- Carries and cools the left floodlight of an indoor drone, and catches the sprung camera head in a hard landing. 3,000 a year.
- Datum (mm): between the rotors, z 0 at the ground, nose −y.
- Light: 4 W in all in flight, dimmed after landing. One board 12 × 7.4 × 0.8 faces forward; two of 12 × 6.6 × 0.8 face up and down. Emitters stand 2 high.
- Clear cover: open rim at y −117.2, from x 59.2 to 75, z 29.6 to 46.8; outboard side open too, at x 75; walls 1.1 thick; inner front y −127.3.
- Seat: guard wall, round about (66, −52.5); radius 57.4 at z 32.7, 59.4 at 37.4, 61.7 at 41.4. M2 screws come forward through it at x 64.2 and 76.4, z 39.
- Leads: antenna, 0.8 thick, along the wall at z 34.6; lamp at x 61.2, z 38.2.
- Camera head: ends at x 56, underside z 31.2 ahead of about y −120, z 32 behind that; stop it within 2.5 mm of drop, at 7 N.
- Room: x under 105, y behind −135, z 25 to 50.

Four watts in a closed lamp need a metal path to the air. Cast A380 gives that path, the fins and the curved seat in one piece, with no machining beyond two tapped holes. Roughly 13 cm² of it meets the air, and about 3 W of the 4 become heat. On the ground, at some 15 W/m²K, that would warm it by 3 / (0.0013 × 15) ≈ 150 K, so the light must be dimmed there; full light needs the rotors' draught. The temperature in a hover is still to be measured.

The front block is 7.4 mm high at its face, the forward board's own height. Its upper and lower faces lean 6°, which lets the block leave the die and tips the other two boards slightly forward. The face lies at y −123.9, so board and emitter end 0.6 mm short of the cover. The flange behind the cover ends at z 44, since higher up the guard's lip would leave it only 0.7 mm thick. A bead of neutral-cure silicone fills the slit, 1.7 mm high, that this leaves under the cover's top wall; it is laid when the cover is glued on, and struck off level with the cover's rim to stay clear of the guard.

Fins with five slots at 2.8 mm pitch stand outboard of the cover, in open air. A pocket behind the face removes thick metal, and a groove clears the antenna's lead.

The back follows the guard's wall, with small cast flats where the drill must start square.

The catch is a finger 2.2 mm thick, about 1.9 mm under the low front part of the camera head. It runs forward to y −122.4, some 2 mm under that part. If it ended at y −120.4 it would reach at most 0.5 mm under, and a sprung head can slip past so little; it would then land after 2.6 mm, 0.1 mm too late. At its tip 7 N gives 7 × 5.7 / (6.7 × 2.2²/6) ≈ 7 MPa in the finger, and about 7 × 6 / (11.5 × 1.5²/6) ≈ 10 MPa in the 1.5 mm flange that holds it.

The part in FreeCAD (millimetres):

```python
"""Lamp sink left."""

import FreeCAD as App
import Part
from FreeCAD import Vector
import math

CAST_DRAFT = 1.5
ROTOR_X, ROTOR_Y = 66, 52.5
THROAT_R, LIP_R, LIP_Z = 54.5, 64, 46.5
POD_LEAD = (3.5, 34.6)
LAMP_Z = 38.2
LAMP_FACE = -123.9
LAMP_FLANGE = -117.2
LAMP_HALF = 3.7
LAMP_SLOPE = 6
LAMP_IN = 59.2
LAMP_OUT = 75
LAMP_H = 8.6
LAMP_FIN_RUN = ((77, -127), (88.6, -104))
LAMP_FIN_PITCH = 2.8
LAMP_SCREWS = (64.2, 76.4)
LAMP_SCREW_Z = 39
LAMP_LEAD_X = 61.2
LAMP_SPOT_D, LAMP_SPOT_R = 2.8, 61.2
CATCH_X, CATCH_Y, CATCH_Z = 51, -122.4, (27.2, 29.4)
UP = Vector(0, 0, 1)
FORE = Vector(0, -1, 0)
AFT = Vector(0, 1, 0)
TAP_DRILL = {1.6: 1.25, 2: 1.6, 2.5: 2.05}


def slope(degrees):
    return math.tan(math.radians(degrees))


def spot(u, v, w, axis):
    """The point (u, v) of a section at w along the axis. X: (y, z); Y: (x, z); Z: (x, y)."""
    return Vector(*{"X": (w, u, v), "Y": (u, w, v), "Z": (u, v, w)}[axis])


def rect(u0, u1, v0, v1, r=0):
    return [(u0, v0, r), (u1, v0, r), (u1, v1, r), (u0, v1, r)]


def outline(corners, at=0, axis="Z"):
    """A closed wire from corners (u, v) or (u, v, radius)."""
    points, turns = [spot(c[0], c[1], at, axis) for c in corners], []
    for k, (p, c) in enumerate(zip(points, corners)):
        r = c[2] if len(c) > 2 else 0
        if not r:
            turns.append((p,))
            continue
        a = (points[k - 1] - p).normalize()
        b = (points[(k + 1) % len(points)] - p).normalize()
        half = a.getAngle(b) / 2
        middle = (a + b).normalize()
        turns.append((p + a * (r / math.tan(half)), p + middle * (r / math.sin(half) - r), p + b * (r / math.tan(half))))
    edges = []
    for turn, following in zip(turns, turns[1:] + turns[:1]):
        if len(turn) == 3:
            edges.append(Part.Arc(*turn).toShape())
        if (following[0] - turn[-1]).Length > 1e-6:
            edges.append(Part.LineSegment(turn[-1], following[0]).toShape())
    return Part.Wire(edges)


def sketch(corners, at=0, axis="Z"):
    """A face from corners (u, v) or (u, v, radius)."""
    return Part.Face(outline(corners, at, axis))


def prism(corners, start, end, axis="Z"):
    """Extrudes the outline from start to end."""
    return sketch(corners, start, axis).extrude(spot(0, 0, end - start, axis))


def drafted(u0, u1, v0, v1, r, start, end, draft):
    """A rounded rectangle along Y from start to end, narrowing by the draft."""
    inset = abs(end - start) * slope(draft)
    wide = outline(rect(u0, u1, v0, v1, r), start, "Y")
    narrow = outline(rect(u0 + inset, u1 - inset, v0 + inset, v1 - inset, r - inset), end, "Y")
    return Part.makeLoft([wide, narrow], True, True)


def turned(profile, at, along):
    """Revolves a profile of (radius, distance along the axis)."""
    solid = sketch(profile, 0, "Y").revolve(Vector(0, 0, 0), UP, 360)
    solid.Placement = App.Placement(at, App.Rotation(UP, along))
    return solid


def tapped(at, along, size, thread):
    """A blind tapped hole."""
    r, depth = TAP_DRILL[size] / 2, thread + 1
    return turned([(0, -1), (size / 2, -1), (size / 2, thread), (r, thread), (r, depth), (0, depth + r * slope(31))], at, along)


def round_rotor(r, x):
    """y of the point ahead of the front rotor that lies at radius r."""
    return -ROTOR_Y - math.sqrt(r * r - (x - ROTOR_X) ** 2)


DUCT_FOOT = 28


def duct_curve(rim_r, rim_z):
    """Points up the outside of the duct wall."""
    flare, high = (rim_r - THROAT_R - 2.5) / 7, rim_z - DUCT_FOOT
    return [Vector(THROAT_R + r + f * flare, 0, DUCT_FOOT + h * (high - 1.8)) for r, f, h in ((1.6, 0, 0), (1.9, 1, 0.28), (2.2, 2.7, 0.56), (2.4, 4.8, 0.8), (2.5, 7, 1))]


def curve(points):
    spline = Part.BSplineCurve()
    spline.interpolate(Points=points, Parameters=[float(k) for k in range(len(points))])
    return spline.toShape()


def front_arc(face, start, sweep):
    """Revolves a face of (radius, z) about the front rotor's axis."""
    solid = face.revolve(Vector(0, 0, 0), UP, sweep)
    solid.Placement = App.Placement(Vector(ROTOR_X, -ROTOR_Y, 0), App.Rotation(UP, start))
    return solid


LAMP_HOLES = [Vector(x, round(round_rotor(LAMP_SPOT_R, x), 1), LAMP_SCREW_Z) for x in LAMP_SCREWS]


def duct_room():
    """The duct and all inside it, where a floodlight sits."""
    outside = duct_curve(LIP_R, LIP_Z)
    rest = Part.makePolygon([outside[-1], Vector(LIP_R, 0, 60), Vector(30, 0, 60), Vector(30, 0, 10), Vector(outside[0].x, 0, 10), outside[0]])
    return front_arc(Part.Face(Part.Wire([curve(outside)] + rest.Edges)), -125, 90)


def lamp_pocket():
    return drafted(66.6, 73.8, LAMP_Z - 1.6, LAMP_Z + 2.8, 1.5, -106, LAMP_FACE + 2, 2.5)


def lamp_spots():
    """Cast flats in the curved seat, on which the drill starts square"""
    return [Part.makeCone(LAMP_SPOT_D / 2, LAMP_SPOT_D / 2 + 3 * slope(5), 3, at, AFT) for at in LAMP_HOLES]


def lamp_groove():
    """The way of the antenna's lead behind a floodlight"""
    z = POD_LEAD[1]
    return front_arc(sketch([(55, 5), (59.8, 5), (59.8, z + 0.7), (55, z + 1)], 0, "Y"), -125, 90)


def make_lamp_sink_left():
    (x0, y0), (x1, y1) = LAMP_FIN_RUN
    rear, rise = -100, LAMP_HALF + (LAMP_FLANGE - LAMP_FACE) * slope(LAMP_SLOPE)

    fins = prism([(LAMP_OUT, y0 - 1, 0.5), (x0 - 0.3, y0 - 1, 0.5), (x0, y0), (x1, y1), (x1, rear), (LAMP_OUT + 0.3, rear), (LAMP_OUT - 0.3, LAMP_FLANGE + 0.75)], 20, 50)
    fins = fins.common(prism([(rear, LAMP_Z - 8.1), (rear, LAMP_Z + 7.4), (y0 - 2, LAMP_Z + 6.9), (y0 - 2, LAMP_Z - 7.6)], 60, 100, "X"))
    for k in range(-2, 3):
        z = LAMP_Z - 0.35 + k * LAMP_FIN_PITCH
        roots = ((x0 + 0.2, y0 - 1, 0.66), (x0 + 0.6, y0 + 8, 0.55), (x1 - 3.2, y1 + 1, 0.5))
        fins = fins.cut(Part.makeLoft([outline([(x, z - h), (x, z + h), (x + 6, z + h + 0.5), (x + 6, z - h - 0.5)], y, "Y") for x, y, h in roots], True, True))

    sink = prism([(LAMP_FACE, LAMP_Z - LAMP_HALF), (LAMP_FACE, LAMP_Z + LAMP_HALF), (LAMP_FLANGE, LAMP_Z + rise), (rear, LAMP_Z + rise - 0.7), (rear, LAMP_Z - rise + 0.7), (LAMP_FLANGE, LAMP_Z - rise)], 55, LAMP_OUT + 1, "X")
    sink = sink.common(prism([(62.2, LAMP_FACE - 1), (80, LAMP_FACE - 1), (80, rear), (62.3, rear), (61.9, LAMP_FLANGE + 0.75)], 20, 50))
    # Flange behind the cover; a bead of silicone fills the slit above it
    sink = sink.fuse(prism(rect(LAMP_IN, LAMP_OUT + 1, LAMP_Z - LAMP_H, LAMP_Z + 5.8, 1), LAMP_FLANGE, LAMP_FLANGE + 1.5, "Y"))
    sink = sink.fuse(fins).removeSplitter()
    # Finger under the end of the sprung camera head, which stops it in a hard landing
    finger = (CATCH_X, LAMP_IN + 3, *CATCH_Z, 0.6)
    sink = sink.fuse(drafted(*finger, LAMP_FLANGE, CATCH_Y, CAST_DRAFT))
    sink = sink.fuse(prism(rect(*finger), LAMP_FLANGE, LAMP_FLANGE + 1.5, "Y"))
    sink = sink.fuse(prism(rect(LAMP_IN - 2.5, LAMP_IN + 9, CATCH_Z[0], LAMP_Z - LAMP_H + 1.5, 0.6), LAMP_FLANGE, LAMP_FLANGE + 1.5, "Y"))
    sink = sink.removeSplitter()
    sink = sink.cut(duct_room())
    for tool in [lamp_pocket(), lamp_groove(), *lamp_spots()]:
        sink = sink.cut(tool)
    # Way for the lamp's lead
    sink = sink.cut(prism(rect(LAMP_IN - 1, LAMP_LEAD_X + 0.5, LAMP_Z - 1, LAMP_Z + 1), LAMP_FLANGE - 0.1, LAMP_FLANGE + 2, "Y"))
    for at in LAMP_HOLES:
        sink = sink.cut(tapped(at, FORE, 2, 4.2))
    return sink.removeSplitter()


result = make_lamp_sink_left()
Part.show(result)
```
